Each driven wheel of our robot vehicle needs a coupling between gearmotor and rim, 400 a year.

Measure from the gearhead's face. A 12.7 mm boss stands 1 mm out of it. The shaft is 6.35 mm in diameter and ends at 14.5 mm; from 2 mm onward it has a flat, 5.55 mm from the opposite side.

The plastic rim is a catalogue part. It has a hexagon socket 17.2 mm across flats and 12.5 mm deep, whose floor must lie at 16.5 mm. The floor is 3 mm thick with an 8.1 mm hole. Outside it come a 1.6 mm washer and an M6 lock nut 7 mm high.

Peak torque is 3.5 N m in both directions. In rough driving the wheel carries 168 N, and tight turns push it sideways with 42 N at the tyre's 89 mm radius. Wheels come off often, the motor shaft rarely. Expect dust and damp floors.

The rim's socket asks for a 17 mm hexagon, so I start from hexagon bar of stainless 303, which turns freely and won't rust into the rim. Only the ends need turning.

The hexagon is 15 mm long. It starts 1.5 mm from the gearhead, clear of the boss, and ends at the socket's floor. Its corners are taken off at both ends. A 7.9 mm pilot centres the rim; at 2.5 mm it is shorter than the 3 mm floor, so the washer clamps the rim and not the pilot. The M6 stud stands 13 mm out, against 11.6 mm for floor, washer and nut.

The reamed bore is 13.5 mm deep for 13 mm of shaft. An M5 set screw bears on the flat. At the edge of its 3.5 mm tip, the torque presses with 3.5 / 0.00175 = 2 kN. Its thread lies 4.2 mm from the inner end, mostly inside the rim's socket, so a fitted wheel keeps the screw from falling out. It doesn't keep it tight: a 6 mm screw can still back out at least 0.2 mm, a quarter turn, before it meets the rim, and by then its grip on the shaft is gone. So the screw goes in with medium thread locker.

CAD program (CadQuery, mm):

```python
"""Wheel adapter. z = 0 is the hexagon's inner end, 1.5 mm from the gearhead's face; z points away from the gearhead."""

import math

import cadquery as cq

LEAD_IN = 0.8
BREAK = 0.4  # edge break on turned pieces
SHAFT_D = 6.35
HEX = 17
HEX_L = 15
HEX_CHAMFER = 2
PILOT_D, PILOT_L, WHEEL_STUD_L, ADAPTER_BORE_L, ADAPTER_SCREW_Z = 7.9, 2.5, 13, 13.5, 4.2

turned = (  # takes the corners off at both ends
    cq.Workplane("XZ")
    .polyline([
        (0, 0),
        (HEX / 2 - BREAK, 0),
        (HEX / 2 - BREAK + HEX_CHAMFER, HEX_CHAMFER),
        (HEX / 2 - BREAK + HEX_CHAMFER, HEX_L - HEX_CHAMFER),
        (HEX / 2 - BREAK, HEX_L),
        (0, HEX_L),
    ])
    .close()
    .revolve(360, (0, 0, 0), (0, 1, 0))
)
adapter = cq.Workplane("XY").polygon(6, HEX / math.cos(math.pi / 6)).extrude(HEX_L).intersect(turned)

for d, length, edge in ((PILOT_D, PILOT_L, BREAK), (6, WHEEL_STUD_L, LEAD_IN)):  # pilot, M6 stud
    adapter = adapter.union(
        cq.Workplane("XY").circle(d / 2).extrude(HEX_L + length).faces(">Z").edges().chamfer(edge)
    )

adapter = adapter.cut(cq.Workplane("XY").circle(SHAFT_D / 2).extrude(ADAPTER_BORE_L))
adapter = adapter.cut(
    cq.Workplane("XZ").center(0, ADAPTER_SCREW_Z).circle(2.5).extrude(-HEX)  # M5 set screw
)

result = adapter
```
